- Covers the digits and keys on a servo driver's front. The digits must be readable through it, and the keys safe from stray presses. Opened by a finger; must stay shut and stay open at 90°.
- Origin: hinge axis. x runs toward the free edge, y outward.
- Hinge: two 2 mm pins, one at each side of a raised deck 43.3 mm wide, its top at y = 2.4.
- Deck sides each have a round nub, 1.5 mm across and 0.58 high, at x 1.7, y 1.5.
- Keys: tops at y = 2.9, x = 19.1.
- Panel: 47.25 mm wide at the floor of the step, its sides leaning in by 0.6° toward the outer face; stepped down across its full width from x = 25.1, past the hinge, to its end at x = −3.3; outer face y = 5.4, floor of the step y = −2.8. The lid should lie flush.
- Indoors, in a cabinet.
- 20,000 a year.

The lid has to be see-through and springy at once, which points to polycarbonate; brittle clear plastics would crack at the hinge. It is tinted dark, and lit digits still show through.

It is a simple channel: a 1.6 mm top with two cheeks that straddle the deck. It is 47.3 mm wide at the foot and leans in by 0.6° as the panel does, so it is flush with the panel's sides, proud by only 0.02 mm on each. The underside of the top is at y = 3.8, so the keys stay 0.9 mm clear.

The cheeks run 0.4 mm from the deck, and the nubs are 0.58 high. Each cheek must therefore spring out by about 0.2 mm before the lid turns. Two dimples in each cheek, a quarter turn apart round the hinge, catch the nub when shut and when open, so no spring or magnet is needed.

With plain cheeks, a finger would find no hold on the shut lid: it is flush, the cheeks would stand on the floor of the step up to the free edge, and the gap there is only 0.5 mm. The foot of each cheek is therefore cut back by 2 mm in height over the last 12 mm at the free edge, so that a fingernail can lift it from the side; the nail reaches in 2 mm before it meets the deck. The rest of each foot, nearly 13 mm long, still stands on the floor and stops the lid when shut.

Pin holes are 2.15 mm, free on the pins. The lower corner behind the hinge is rounded by 2.7 mm, so it swings past the panel's floor. Slides form the pin holes.

CAD program (CadQuery, mm):

```python
"""Display lid, shut, in the drive's frame: the hinge axis runs along z at x = 146.6, y = 144.6. Here x runs from the free edge toward the hinge, opposite to the brief's; y is outward."""

import cadquery as cq

BLEND = 0.5
COVER_DRAFT = 0.6
LENGTH = 150
HEIGHT = 150
DEPTH = 65
FIN_H = 17.5
LID_X = 122
LID_Y = 141.8
LID_T = 1.6
NAIL_NOTCH = (12, 2)  # in the foot of each cheek: length from the free edge, and height
HINGE = (146.6, 144.6)
DECK_Z, LID_INSIDE = (FIN_H + 2.1, DEPTH - 2.1), (FIN_H + 0.1 + LID_T, DEPTH - 0.1 - LID_T)
DETENT, NUB_D, NUB_H, NUB_SLOPE = (-1.7, 1.5), 1.5, 0.58, 0.25  # from the hinge: a nub on each side of the deck clicks into the lid's cheek, shut (4 N at its edge) and open


def block(x, y, z, draft=0):
    """A box between the limits; along y it runs from its first limit to its second and narrows by the draft."""
    return (
        cq.Workplane("ZX", origin=(sum(x) / 2, y[0], sum(z) / 2))
        .rect(z[1] - z[0], x[1] - x[0])
        .extrude(y[1] - y[0], taper=draft)
    )


NUB_AT = (HINGE[0] + DETENT[0], HINGE[1] + DETENT[1])
DIMPLES = [NUB_AT, (HINGE[0] - DETENT[1], HINGE[1] + DETENT[0])]  # where the nub lies with the lid shut, and open by 90 degrees


def nub(play=0):
    """A nub pointing along +z, with flanks at 45 degrees; with play it is the dimple."""
    r, high = NUB_D / 2 + play, NUB_H + play
    return (
        cq.Workplane("XZ")
        .polyline([(0, -0.3), (r, -0.3), (r, high - NUB_SLOPE - play), (r - NUB_SLOPE - play, high), (0, high)])
        .close()
        .revolve(360, (0, 0, 0), (0, 1, 0))
    )


reach = HINGE[1] - LID_Y
lid = block((LID_X, HINGE[0] + reach), (LID_Y, HEIGHT), (FIN_H + 0.1, DEPTH - 0.1), COVER_DRAFT)
lid = lid.faces("<Y").edges(">X").fillet(reach - 0.1)
lid = lid.faces(">Y").edges("|X").fillet(0.6)

inside = block((LID_X - 5, LENGTH + 5), (LID_Y, HEIGHT - LID_T), LID_INSIDE, COVER_DRAFT)
lid = lid.cut(inside.faces(">Y").edges("|X").fillet(BLEND))

lid = lid.cut(cq.Workplane("XY").center(*HINGE).circle(2.15 / 2).extrude(DEPTH))

# a fingernail lifts the lid here, from either side
notch = block((LID_X - 5, LID_X + NAIL_NOTCH[0]), (LID_Y - 1, LID_Y + NAIL_NOTCH[1]), (0, DEPTH))
lid = lid.cut(notch.edges("|Z").fillet(BLEND))

dimple = nub(0.02)
for x, y in DIMPLES:
    lid = lid.cut(dimple.mirror("XY").translate((x, y, DECK_Z[0])))
    lid = lid.cut(dimple.translate((x, y, DECK_Z[1])))

result = lid
```
